Wires leave a drone's arm tube at its sawn inner end, and they must not chafe there. The tube is 14 mm inside. Take its end as datum.

Two supply wires lie side by side, 5.76 mm across the pair. A twisted signal pair is 1.94 mm across. Looking along the tube, supply runs below the axis and signal above it.

In four of the six arms an M2.5 screw crosses the bore level, on its axis, 21 mm in from the end. Its bare thread must not touch the wires either. The arm folds often, so the wires flex just outside the tube.

The piece is threaded over the wires' free ends and pushed into the tube by hand. It has to stay put under vibration, from 0 to 40 °C. One type for all arms: 18,000 a year.

Two edges threaten the wires, the tube's end and the screw's thread, and one soft moulding can cover both. Silicone stays flexible over the whole range and stretches over wires and screw.

A plug 6 mm long and 14.5 mm across is squeezed 0.5 mm by the tube, which holds it. Its holes are 5.8 mm, centred 2.7 mm below the axis, and 2 mm, centred 4.2 mm above. That leaves 3 mm of rubber between them. Their inner mouths are flared, and the plug's leading edge is chamfered to enter the tube.

From the plug a web 1.2 mm thick runs inward between the two groups of wires. At 21 mm it carries a cross sleeve, 4.1 mm outside and 2.5 mm inside, through which the screw passes. The sleeve is 12.8 mm wide, so it clears the tube's wall. In the arms without a screw it stays empty.

CAD program (FreeCAD, mm):

```python
"""Tube bush. It is slid along the wires into the root of an arm tube, along z, and keeps them off the cut edge and the cross screw. The tube's end lies on z = 0, and x points up."""

import FreeCAD as App
import Part
from FreeCAD import Vector

LEAD_IN = 0.3
M25 = 2.5
TUBE_D, TUBE_WALL = 16, 1
TUBE_ROOT = 4  # from a pivot to the end of its tube
BUSH_L, BUSH_HOLES = 6, {"supply": (-2.7, 5.8), "pulse": (4.2, 2)}  # height and bore of each hole, for pairs 5.76 and 1.94 across
BUSH_SLEEVE, BUSH_WEB, BUSH_WEB_W = 4.1, (0.8, 2), 12.8  # a sleeve on a web covers the cross screw
CROSS_AT = 25
BUFFER_GRIP = 0.5


def bush_holes():
    holes = []
    for x, bore in BUSH_HOLES.values():
        holes.append(Part.makeCylinder(bore / 2, BUSH_L, Vector(x, 0, 0)))
        holes.append(Part.makeCone(bore / 2, bore / 2 + LEAD_IN, 2 * LEAD_IN, Vector(x, 0, BUSH_L - 2 * LEAD_IN)))
    return holes[0].multiFuse(holes[1:])


reach = CROSS_AT - TUBE_ROOT
bush = Part.makeCylinder((TUBE_D + BUFFER_GRIP) / 2 - TUBE_WALL, BUSH_L)
bush = bush.makeChamfer(0.5, [e for e in bush.Edges if abs(e.CenterOfMass.z - BUSH_L) < 1e-6])
bush = bush.cut(bush_holes())

web = Part.makeBox(BUSH_WEB[1] - BUSH_WEB[0], BUSH_WEB_W, reach - BUSH_L, Vector(BUSH_WEB[0], -BUSH_WEB_W / 2, BUSH_L))
start, along = Vector(0, -BUSH_WEB_W / 2, reach), Vector(0, 1, 0)
sleeve = Part.makeCylinder(BUSH_SLEEVE / 2, BUSH_WEB_W, start, along)
screw_hole = Part.makeCylinder(M25 / 2, BUSH_WEB_W, start, along)

result = bush.fuse(web.fuse(sleeve).cut(screw_hole)).removeSplitter()
Part.show(result)
```
